Job: hold the upper and lower frame plates of a drone 40 mm apart beside its liquid tank, and stiffen them across the machine. Quantity: 800 a year.

Take the piece's own middle as datum. Four M4 bolts pass down through both plates and this piece, at 32 and 96 mm to each side, all on one line. The side rails' inner edges are 145 mm to each side. Along the machine there is 12 mm to the tank on one side of the bolt line and 10.1 mm to the battery's guide on the other.

The worst load is a 3 g landing, when half of a 9 kg battery presses down with 132 N; to be safe, take it at the middle of a 290 mm span. The piece gets sprayed with pesticide and rinsed.

This is a spacer and a light beam in one, with a constant section. I saw it from 40 x 20 x 2 mm box in 6061-T6, drill it and anodise it. The 40 mm side sets the plates' distance without machining, and 20 mm fits between tank and battery guide. On the guide's side that leaves only 0.1 mm, less than the bolts' play in their holes, so the piece is pushed toward the tank's side, where there are 2 mm, before the bolts are tightened. The length is 286 mm, which leaves 2 mm to each rail.

Four 4.5 mm holes go through top and bottom. The bolts' clamping force runs down the two upright walls, so no tubes are needed inside.

Bending is small: 132 N x 290 mm / 4 = 9.6 N m. With the bolt holes taken off, the section has about 1,900 mm³, so the stress is 5 MPa. The gap sets the size, not the load; a solid bar would only add mass.

The part in FreeCAD (millimetres):

```python
"""Cross member."""

import FreeCAD as App
import Part
from FreeCAD import Vector

CLEAR = {3: 3.4, 4: 4.5, 5: 5.5, 6: 6.6, 8: 9}  # ISO 273 clearance holes
RAIL_H = 40
MEMBER_W, MEMBER_WALL = 20, 2
CROSS_L = 286
MEMBER_BOLT_X = (-96, -32, 32, 96)


def bore(shape, d, places):
    """Holes along Z of each place, right through."""
    holes = [Part.makeCylinder(d / 2, 2 * RAIL_H, Vector(x, y, -RAIL_H)) for x, y in places]
    return shape.cut(holes)


length = CROSS_L

tube = Part.makeBox(length, MEMBER_W, RAIL_H, Vector(-length / 2, -MEMBER_W / 2, -RAIL_H / 2))
inner_w = MEMBER_W - 2 * MEMBER_WALL
inner_h = RAIL_H - 2 * MEMBER_WALL
tube = tube.cut(Part.makeBox(length, inner_w, inner_h, Vector(-length / 2, -inner_w / 2, -inner_h / 2)))
tube = bore(tube, CLEAR[4], [(x, 0) for x in MEMBER_BOLT_X])

result = tube
Part.show(result)
```
